What holds the solar panel of a toy car on its post? This part does, in a gap of 1.5 mm. Take the post's centre as datum, with x toward the car's rear and y to its right.

- Below: the post's top, flat over a diameter of 12.1 mm but for two openings, 1.5 x 2.5 mm at x = 3.2 and 1.5 x 3.1 mm at x = -3.2.
- Above: the flat back of the panel, which weighs 1.3 g.
- Two solder pads, 1.8 mm across, stand on the panel's back at (4.4, -4.2) and (3.1, -1.0) mm. They must stay free.
- Two leads, 0.6 mm thick, have slack that must lie in the same gap, behind the post's centre.
- A finger may press on the panel with 20 N.
- The place gets direct sun from above and reaches 60 °C.
- Fitted by hand, 300,000 a year.

The gap, the bond and the hand assembly all point to double-sided foam tape, 1.5 mm thick, cut on a steel-rule die. It needs no glue or curing time, and it evens out small errors between post and panel.

A full disc of 12 mm would fill the post's flat top, but it would cover the nearer solder pad and part of the other, and leave the leads no place. I cut it off straight at x = 2 mm. The nearer solder pad begins at 3.1 - 0.9 = 2.2 mm, so it stays clear by 0.2 mm, and the slack lies in the bay behind the cut.

About 80 mm² of tape remains, and 75 of it rests on the post. Under 20 N that carries 0.27 MPa, and the panel's own weight is nothing to it. The two corners at the cut are rounded to 0.5 mm, since sharp ones are the first to lift.

The model, in CadQuery:

```python
"""Foam pad."""

import cadquery as cq

PAD_D, PAD_T, PAD_CORNER_R = 12, 1.5, 0.5  # double-sided foam tape
PAD_FLAT = 2  # behind its centre; the slack of the leads lies in the bay that this leaves

pad = (
    cq.Workplane("XY")
    .circle(PAD_D / 2)
    .extrude(PAD_T)
    .cut(
        cq.Workplane("XY", origin=(PAD_FLAT, 0, 0))
        .box(PAD_D, PAD_D, PAD_T, centered=(False, True, False))
    )
    .edges("|Z and >X")
    .fillet(PAD_CORNER_R)
)

result = pad
```
